We need 1,500 gearwheels a year to turn a robot's forearm, in oil, at up to 60 rpm and 200 Nm peak. Positions run rearward from the forearm's end face. The forearm offers a 62 mm pilot from −6 to 0 and eight M5 threads on a 50 mm circle. A ball bearing, 37 mm outside, lies flush in its end, and this wheel must keep the outer ring in. The driving pinion has 18 teeth of module 1, thinned by 0.02 mm, at 79 mm centre distance, held to 0.02 mm, with its teeth from −3 to 16. In front, the gear case's floor lies at −5 outside a 104 mm recess. Behind, the next wheel's 38 mm hub begins at 16. A shaft seal, 37 mm outside and 4 wide, must sit in this wheel round a 30 mm sleeve. Play in the mesh may not exceed 4 minutes of arc, with no adjustment at assembly.

The centre distance fixes 140 teeth. At 200 Nm they carry 200 / 0.07 = 2.9 kN on a module of only 1, so the wheel is 16MnCr5, hobbed, case-hardened and ground on flanks and fits. The teeth are 17 mm wide, from −2 to 15, which keeps them 3 mm off the case floor and within the pinion's width. They are thinned by 0.03 mm. With the pinion's 0.02 that makes 0.05 mm of play, or 2.5 minutes of arc. Centres 0.02 mm too far apart add 2 × 0.02 × tan 20° = 0.015 mm, which makes 3.2 minutes.

A 62 mm counterbore, 5 deep, centres the wheel on the forearm. Eight M5 screws of class 12.9, at about 10 kN each, hold 8 × 10 kN × 0.12 × 25 mm = 240 Nm by friction. Their heads lie in a recess of 122 mm diameter and 6 mm depth, clear of the next wheel. The recess leaves a rim nearly 8 mm thick under the teeth. The seal has its own 37 mm seat in the web. In front of it, a 33 mm bore leaves a shoulder that stops the seal and covers the bearing's outer ring.

The part in CadQuery (millimetres):

```python
"""Wheel 4, which turns the forearm. z runs rearward along its axis; z = 0 is its front face, at -5 from the forearm's end face."""

from math import acos, cos, degrees, pi, radians, sin, tan
import cadquery as cq


def polar(r, angle):
    return (r * cos(radians(angle)), r * sin(radians(angle)))


EDGE = 0.5
module, teeth, start, end, thinned = 1, 140, 3, 20, 0.03


def tooth_half(module, teeth, r, backlash):
    """Half the angle that an involute tooth of 20 degrees takes at radius r."""
    involute = lambda a: tan(a) - a
    base = module * teeth / 2 * cos(radians(20))
    return degrees((pi / 2 - backlash / module) / teeth + involute(radians(20)) - involute(acos(base / r)))


def toothed(blank):
    """Draws the outline of the gear's teeth on a workplane."""
    radii = [module * (teeth / 2 + k) for k in (-1.25, 0.25, 1.05)]
    halves = [tooth_half(module, teeth, r, thinned) for r in radii]
    for k in range(teeth):
        middle = 360 * k / teeth
        a, b, c = [polar(r, middle - half) for r, half in zip(radii, halves)]
        d, e, f = [polar(r, middle + half) for r, half in zip(radii[::-1], halves[::-1])]
        blank = blank.lineTo(*a) if k else blank.moveTo(*a)
        blank = blank.threePointArc(b, c).lineTo(*d).threePointArc(e, f)
    return blank.close()


# The turned section, as (radius, z), with every free edge chamfered
outside = [
    (36 - EDGE, 0),
    (36, EDGE),
    (36, 3),
    (71 - EDGE, 3),
    (71, 3 + EDGE),
    (71, 20 - EDGE),
    (71 - EDGE, 20),
]
inside = [
    (31 + EDGE, 0),
    (31, EDGE),
    (31, 5),
    (16.5 + EDGE, 5),
    (16.5, 5 + EDGE),
    (16.5, 10 - EDGE),
    (16.5 + EDGE, 10),
    (18.5, 10),
    (18.5, 14 - EDGE),
    (18.5 + EDGE, 14),
    (61, 14),
    (61, 20 - EDGE),
    (61 + EDGE, 20),
]
wheel = cq.Workplane("XZ").polyline(outside + inside[::-1]).close().revolve(360, (0, 0, 0), (0, 1, 0))

# Tooth gaps
rim = cq.Workplane("XY", origin=(0, 0, start)).circle(module * (teeth / 2 + 2))
wheel = wheel.cut(toothed(rim).extrude(end - start))

# Screw holes through the web
screws = cq.Workplane("XY", origin=(0, 0, 4)).polarArray(50 / 2, 180 / 8, 360, 8).circle(5.5 / 2).extrude(11)
wheel = wheel.cut(screws)

result = wheel
```
